Two joints of a small robot arm need the same hollow housing, 1,200 a year, where a hinge axis (y) crosses a second axis (x) at the origin. It swings between two legs 115 mm apart: on the −y leg sits a reducer, 93 mm wide to y = −50.5 and 72 mm beyond, but for M4 screw heads that span 89 mm to y = −46.5; its output face at y = −33 has a 20 mm pilot, eight M5 threads on 32 mm and two 4 mm dowels at x = ±21 that stand out 5 mm, and gives up to 113 N m, while a 35 × 47 × 7 mm ball bearing on the +y leg's hollow pivot supports the other end. A bulkhead 8 mm thick closes the housing flush at x = 80, with M4 screws at (y, z) = (±44, 0), (±22, 38) and (±42, −45), and carries a gear case and a 40 mm square motor that lies 35 mm below the x axis. The longer of the two joints' motors is square to x = −10 and ends in a 24 mm round encoder at x = −24; the other ends in a 39 mm round encoder at x = −12. Cables come in through the pivot and leave along x, and must be reachable by hand. The housing also takes a push-in plug over the gear case's grease port, which is on the −y side at (x, z) = (60, −29), and an M4 earth screw. For mastering, which sets the joints' zero, a 4 mm pin comes through the +y leg at x = 40, and a 13 × 4 mm key lies across the 1 mm gap to the next link, at x = 80.5 on the +y side.

A barrel along the hinge and a nose along the second axis make a T, with a square chin under the nose for the motor. At 1,200 a year this hollow shape is sand cast in A356, parted through both axes, heat treated to T6, then milled from three sides. The hatch's four M3 holes are drilled and tapped from two more.

The barrel is 100 mm in diameter and 113 mm long, which leaves 1 mm to each leg. Its wall is 5.5 mm, and the nose's 4.5 mm; milling leaves 2.5 mm round the reducer's flange and 2 mm round the bulkhead. The reducer sinks into a stepped pocket and bolts to a 6 mm wall. Eight M5 screws of class 12.9 at 9 kN grip with 8 × 9,000 × 0.15 × 0.016 = 173 N m, against 113.

These screws go in from inside the barrel. The hole behind the bearing seat is 43 mm wide, so their washers, which span 42 mm, pass through it before the bearing is fitted. A window in the barrel's back lets fingers reach the cables. It has a rim and a rebate for a gasketed hatch.

The part in CadQuery (millimetres):

```python
"""Joint housing."""

import math
import cadquery as cq

SIDES = {"+X": (1, 0, 0), "+Y": (0, 1, 0), "-Y": (0, -1, 0)}
PITCH = {3: 0.5, 4: 0.7}
DRILL_POINT = 140
TAP_RUN_OUT = 3  # pitches drilled under a blind thread
LEAD_IN = 0.4
SLIP_HOLE = 4.02  # reamer for dowels and pins that slide in
GAP = 1  # between two links
CAST_PLAY = 1  # between a cover and a face that stays as cast


def ring(d, count, start=0):
    return [(d / 2 * math.cos(a), d / 2 * math.sin(a)) for a in (math.radians(start + 360 * k / count) for k in range(count))]


def grid(us, vs):
    return [(u, v) for u in us for v in vs]


def both(size, middle=0):
    return (middle - size, middle + size)


# Size 20 reducer
REDUCER_LENGTH, RACE_R = 24.5, 27
OUT_PCD, OUT_SCREWS, OUT_PILOT = 32, 8, 20
OUT_CLEAR, OUT_WASHER_D = 5.5, 10
OUT_DOWELS = ring(42, 2)

ZERO_KEY, ZERO_KEY_Y = (13, 4), 48.5
ZERO_PIN_DEPTH = 6
ARM_ZERO_R = 40
FOAM_REBATE = 2.7

WALL = 4.5
PAD = 1
BARREL_BLEND = 4.5
THIN_SHEET = 1.5
BARREL_R, BARREL_HALF = 50, 56.5
NOSE_LENGTH, NOSE_R, NOSE_ROOT_HEIGHT = 80, 51, 47
CHIN_SIDE, CHIN_DEPTH, CHIN_CORNER, CHIN_DRAFT = 52, 64, 9, 1.2
CHIN_HEEL = (-3, -30)  # x and z of the axis that its rear is rounded about
BARREL_ROOM_R, END_WALL, OUTPUT_WALL = 44.5, 5, 6
LEG_Y = BARREL_HALF + GAP
OUTPUT_Y = -LEG_Y + REDUCER_LENGTH
HATCH_ARC = (80, 215)
HATCH_HALF = 45
HATCH_SCREWS = grid((85, 210), both(41))  # angle, y
WINDOW_ARC, WINDOW_Y = (92, 204), (-22.5, 32)
REBATE_ARC, REBATE_Y, REBATE_R = (85, 211), (-28, 37.5), BARREL_R - THIN_SHEET - FOAM_REBATE  # for the hatch's gasket
RIM_R, RIM_ARC = REBATE_R - 3.5, (74, 222)  # of the rim that backs the rebate
BULKHEAD_T = 8
BULKHEAD_RIM = 2
BULKHEAD_X = NOSE_LENGTH - BULKHEAD_T
BULKHEAD_SCREWS = ring(88, 6)[:4] + grid(both(42), [-45])
GREASE_PLUG_AT, GREASE_PLUG_D, GREASE_PLUG_HOLE, GREASE_PLUG_SINK = (57, -29), 18, 14, 2
ARM_BEARING = (35, 47, 7)
WAVE_WASHER_T = 0.8
HUB_T = 10.5
OUTPUT_PAD_R = (OUT_PCD + OUT_WASHER_D) / 2
DOWEL_SLOT_PLAY = 0.4  # the output's second dowel stands in a slot that points at the first
FLANGE_ROOMS = [(47.5, 7.5), (46, 11)]  # radius and depth of the steps round the reducer's flange and screw heads
HOUSING_EARTH_Y, HOUSING_EARTH = OUTPUT_Y + 8, [(-34, 0)]
# side, level, spots, kind, diameter, depth, through
HOUSING_HOLES = [
    ("+X", BULKHEAD_X, BULKHEAD_SCREWS, "tap", 4, 8, False),
    ("-Y", OUTPUT_Y, [(0, 0)], "bore", OUT_PILOT, OUTPUT_WALL, True),
    ("-Y", OUTPUT_Y, ring(OUT_PCD, OUT_SCREWS, 180 / OUT_SCREWS), "drill", OUT_CLEAR, OUTPUT_WALL, True),
    ("-Y", OUTPUT_Y, OUT_DOWELS, "ream", SLIP_HOLE, OUTPUT_WALL, True),
    ("-Y", OUTPUT_Y, HOUSING_EARTH, "tap", 4, HOUSING_EARTH_Y - OUTPUT_Y, True),
    ("-Y", -NOSE_R, [GREASE_PLUG_AT], "mill", GREASE_PLUG_D + 2, GREASE_PLUG_SINK, False),
    ("-Y", -NOSE_R, [GREASE_PLUG_AT], "mill", GREASE_PLUG_HOLE, 7, True),
    ("+Y", BARREL_HALF, [(0, 0)], "bore", ARM_BEARING[1], ARM_BEARING[2] + WAVE_WASHER_T, False),
    ("+Y", BARREL_HALF, [(0, 0)], "mill", ARM_BEARING[1] - 4, HUB_T, True),
    ("+Y", BARREL_HALF, [(ARM_ZERO_R, 0)], "ream", SLIP_HOLE, ZERO_PIN_DEPTH, False),
]


def seat(side, level, u, v):
    """A place on a face, with z pointing out of it."""
    if side[1] == "X":
        return cq.Location(cq.Plane((level, u, v), (0, 1, 0), SIDES[side]))
    return cq.Location(cq.Plane((u, level, v), (1, 0, 0), SIDES[side]))


def rod(axis, radius, start, end, spots=((0, 0),)):
    """Cylinders along X or Y."""
    if axis == "X":
        plane = cq.Workplane("YZ", origin=(start, 0, 0))
    else:
        plane = cq.Workplane("XZ", origin=(0, end, 0))
    return plane.pushPoints(spots).circle(radius).extrude(end - start)


def sector(inner, outer, arc, ys):
    """Part of a ring about the y axis, between two angles."""
    start, end = (math.radians(angle) for angle in arc)
    middle = (start + end) / 2

    def at(radius, angle):
        return (radius * math.cos(angle), radius * math.sin(angle))

    return (
        cq.Workplane("XZ", origin=(0, ys[1], 0))
        .moveTo(*at(inner, start))
        .lineTo(*at(outer, start))
        .threePointArc(at(outer, middle), at(outer, end))
        .lineTo(*at(inner, end))
        .threePointArc(at(inner, middle), at(inner, start))
        .close()
        .extrude(ys[1] - ys[0])
    )


def on_seam(edge):
    """Whether an edge is one where something grows out of the barrel."""
    return all(
        abs(math.hypot(p.x, p.z) - BARREL_R) < 0.01 and abs(p.y) < BARREL_HALF - 1
        for p in edge.positions((0, 0.3, 0.7, 1))
    )


def point_length(d):
    return d / 2 / math.tan(math.radians(DRILL_POINT / 2))


def pilot_drill(kind, d, depth):
    """Diameter and full-size depth of the drill that goes ahead of a tap or reamer."""
    if kind == "tap":
        return d - PITCH[d], depth + TAP_RUN_OUT * PITCH[d]
    return (round(d) - 0.2, depth + 1)


def hole(places, kind, d, depth, through=False):
    """The cutters for one kind of hole at each place; seats and dowel holes get their lead-in."""
    r = d / 2
    mouth = [(r + LEAD_IN, 0), (r, -LEAD_IN)] if kind in ("bore", "ream") else [(r, 0)]
    if through or kind in ("bore", "mill"):
        floor = [(0, -depth)]
    else:
        drill, reach = pilot_drill(kind, d, depth)
        floor = [(drill / 2, -depth), (drill / 2, -reach), (0, -reach - point_length(drill))]
    cutter = (
        cq.Workplane("XZ")
        .polyline([(0, 0), *mouth, (r, -depth), *floor])
        .close()
        .revolve(360, (0, 0, 0), (0, 1, 0))
        .val()
    )
    return cq.Workplane("XY").newObject([cutter.moved(place) for place in places])


def chin_outline(inset):
    """The square lower half of the nose, which holds the motor and its pinion."""
    half, foot, side = NOSE_R - inset, NOSE_R - CHIN_DRAFT - inset, CHIN_SIDE - 0.6 * inset
    return (
        cq.Sketch()
        .segment((foot, -side), (half, 0))
        .segment((half, 0), (-half, 0))
        .segment((-half, 0), (-foot, -side))
        .arc((-foot, -side), (0, inset - CHIN_DEPTH), (foot, -side))
        .assemble()
        .vertices("<Y")
        .fillet(CHIN_CORNER - inset)
        .reset()
    )


def crown_outline(x, half, height):
    """The round upper half of the nose."""
    start = cq.Workplane("YZ", origin=(x, 0, 0)).moveTo(half, 0)
    if half == height:
        return start.threePointArc((0, height), (-half, 0)).close()
    return start.ellipseArc(half, height, 0, 180).close()


def nose_body(inset):
    half, (heel_x, heel_z) = NOSE_R - inset, CHIN_HEEL
    root = crown_outline(heel_x, half, NOSE_ROOT_HEIGHT - inset).val()
    front = crown_outline(NOSE_LENGTH, half, half).val()
    crown = cq.Workplane(obj=cq.Solid.makeLoft([root, front], True))
    rear = cq.Workplane("YZ", origin=(heel_x, 0, 0))
    chin = rear.placeSketch(chin_outline(inset)).extrude(NOSE_LENGTH - heel_x)
    heel = (
        cq.Workplane("YZ", origin=(heel_x, 0, 0))
        .placeSketch(chin_outline(inset).rect(3 * NOSE_R, -2 * heel_z, mode="s"))
        .revolve(100, (0, heel_z, 0), (1, heel_z, 0))
    )
    return crown.union(chin).union(heel)


def hatch_recess():
    """Its sides are bevelled, and its lower end runs out toward the chin, so that the pattern draws."""
    floor, half, play, depth = BARREL_R - THIN_SHEET, HATCH_HALF + CAST_PLAY, math.degrees(CAST_PLAY / BARREL_R), THIN_SHEET + 1
    start, (x, z) = HATCH_ARC[0] - play, ring(2 * floor, 1, HATCH_ARC[1] + play)[0]
    run_out = (
        cq.Workplane("XZ", origin=(0, BARREL_HALF, 0))
        .polyline([(x, z), (x + 1, z - 20), (0, z - 20), (0, z)])
        .close()
        .extrude(2 * BARREL_HALF)
    )
    return (
        cq.Workplane("XY")
        .polyline([(floor, -half), (floor + depth, -half - depth), (floor + depth, half + depth), (floor, half)])
        .close()
        .revolve(360, (0, 0, 0), (0, 1, 0))
        .intersect(sector(floor - 1, floor + depth + 1, (start, HATCH_ARC[1] + 10), both(BARREL_HALF)))
        .cut(run_out)
    )


def housing_skin():
    return (
        nose_body(0)
        .union(rod("Y", BARREL_R, *both(BARREL_HALF)))
        .edges()
        .filter(on_seam)
        .fillet(BARREL_BLEND)
        .cut(hatch_recess())
    )


def housing_room():
    wall_y = OUTPUT_Y + OUTPUT_WALL - PAD
    return (
        nose_body(WALL)
        .cut(rod("Y", BARREL_ROOM_R + WALL, -BARREL_HALF, wall_y))
        .union(rod("Y", BARREL_ROOM_R, wall_y, BARREL_HALF - END_WALL).edges(">Y").fillet(3))
    )


def housing_casting():
    return (
        housing_skin()
        .cut(housing_room())
        # Pocket for the reducer, the pads for its output, and the hub of the support bearing
        .cut(rod("Y", BARREL_ROOM_R, -BARREL_HALF, OUTPUT_Y + PAD).edges(">Y").fillet(3))
        .union(rod("Y", RACE_R, OUTPUT_Y, OUTPUT_Y + PAD))
        .union(rod("Y", OUTPUT_PAD_R, OUTPUT_Y, OUTPUT_Y + OUTPUT_WALL))
        .union(rod("Y", ARM_BEARING[1] / 2 + 5, BARREL_HALF - HUB_T, BARREL_HALF))
        .union(rod("X", 5, BULKHEAD_X - 13, NOSE_LENGTH, BULKHEAD_SCREWS))
        # Bosses for the mastering pin and the earth screw, and the window under the hatch with its rim and rebate
        .union(rod("Y", 5.5, BARREL_HALF - HUB_T, BARREL_HALF, [(ARM_ZERO_R, 0)]))
        .union(rod("Y", 5.5, OUTPUT_Y + PAD, HOUSING_EARTH_Y, HOUSING_EARTH))
        .union(sector(RIM_R, REBATE_R + 1, RIM_ARC, (OUTPUT_Y + OUTPUT_WALL / 2, HATCH_HALF)))
        .cut(sector(REBATE_R, BARREL_R, REBATE_ARC, REBATE_Y))
        .cut(sector(RIM_R - 1, BARREL_R, WINDOW_ARC, WINDOW_Y))
    )


def hatch_seats(radius):
    places = []
    for angle, y in HATCH_SCREWS:
        c, s = math.cos(math.radians(angle)), math.sin(math.radians(angle))
        places.append(cq.Location(cq.Plane((radius * c, y, radius * s), (0, 1, 0), (c, 0, s))))
    return places


housing = housing_casting()

# Seat of the bulkhead
bulkhead_half = NOSE_R - BULKHEAD_RIM
bulkhead_seat = (
    cq.Workplane("YZ", origin=(BULKHEAD_X, 0, 0))
    .placeSketch(chin_outline(BULKHEAD_RIM))
    .extrude(BULKHEAD_T)
    .union(crown_outline(BULKHEAD_X, bulkhead_half, bulkhead_half).extrude(BULKHEAD_T))
)
housing = housing.cut(bulkhead_seat)

for radius, depth in FLANGE_ROOMS:
    housing = housing.cut(rod("Y", radius, -BARREL_HALF, depth - BARREL_HALF))

# This link's half of the mastering slot, which lies across the joint's gap
zero_slot = (
    cq.Workplane("XZ", origin=(0, ZERO_KEY_Y + WALL, 0))
    .pushPoints([(NOSE_LENGTH + GAP / 2, 0)])
    .slot2D(*ZERO_KEY)
    .extrude(WALL)
)
housing = housing.cut(zero_slot)

for side, level, spots, kind, d, depth, through in HOUSING_HOLES:
    housing = housing.cut(hole([seat(side, level, *spot) for spot in spots], kind, d, depth, through))

dowel_slot = (
    cq.Workplane("XZ", origin=(0, OUTPUT_Y + OUTPUT_WALL, 0))
    .pushPoints(OUT_DOWELS[1:])
    .slot2D(SLIP_HOLE + DOWEL_SLOT_PLAY, SLIP_HOLE)
    .extrude(OUTPUT_WALL)
)
housing = housing.cut(dowel_slot)
housing = housing.cut(hole(hatch_seats(BARREL_R), "tap", 3, BARREL_R - RIM_R + 1, True))

result = housing
```
